A robot's wheel hub, 10 mm in diameter, is pressed through two flanged ball bearings (10 × 19 × 5, inner rings 12.9 across) that already sit in one 18.99 mm bore with 3.00 mm between their facing sides. We need the part between them that carries the pressing force from one inner ring to the other, which stands on a sleeve meanwhile, so that none goes through the balls; it then turns with the hub. It must lie near enough to the axis for the hub to enter, since nothing else holds it until then, and 400 are needed a year.

Length is what matters here: 3.00, held to 0.02, so that the inner rings stand as far apart as the outer ones. Turning gives that, with the ends faced in a collet, and 6061 aluminium is strong enough for a short ring in compression.

The end faces are 12.6 across, inside the inner rings' 12.9, so they touch nothing that stands still. Between them a rim of 18.4 fills the housing bore with 0.3 to spare a side. It centres the loose spacer and later turns clear of the bore. The rim is set back 0.5 at each end to miss the outer rings.

The bore is 10.2, with 0.3 chamfers. The spacer can lie at most 0.3 off the axis, and the hub's nose still finds its way in.

The part in FreeCAD (millimetres):

```python
"""Bearing spacer. It backs the outer bearing's inner ring while the hub is pressed in, so that no force passes through the balls."""

import FreeCAD as App
import Part
from FreeCAD import Vector

HUB_EDGE = 0.3
BEARING_W = 5
BEARING_FLANGE_T = 1
SPACER_BORE, SPACER_D, SPACER_RIM, SPACER_RELIEF = 10.2, 12.6, 18.4, 0.5  # between the inner rings; its rim centres it in the block until the hub is in
BRACKET_T = 2.5
BLOCK_L = 20
BLOCK_GAP_L = 9
BLOCK_END = BRACKET_T + BLOCK_L  # this and the next line are where the two bearings' flanges seat, along the axis
BLOCK_SEAT = BRACKET_T + BLOCK_GAP_L
SPACER_L = BLOCK_END - BLOCK_SEAT - 2 * (BEARING_W - BEARING_FLANGE_T)  # the gap between the outer rings, held to 0.02

spacer = Part.makeCylinder(SPACER_D / 2, SPACER_L)
rim = Part.makeCylinder(SPACER_RIM / 2, SPACER_L - 2 * SPACER_RELIEF, Vector(0, 0, SPACER_RELIEF))
spacer = spacer.fuse(rim).removeSplitter()
spacer = spacer.cut(Part.makeCylinder(SPACER_BORE / 2, SPACER_L + 2, Vector(0, 0, -1))).removeSplitter()
bore_edges = [e for e in spacer.Edges if isinstance(e.Curve, Part.Circle) and abs(e.Curve.Radius - SPACER_BORE / 2) < 1e-4]
spacer = spacer.makeChamfer(HUB_EDGE, bore_edges)

result = spacer
Part.show(result)
```
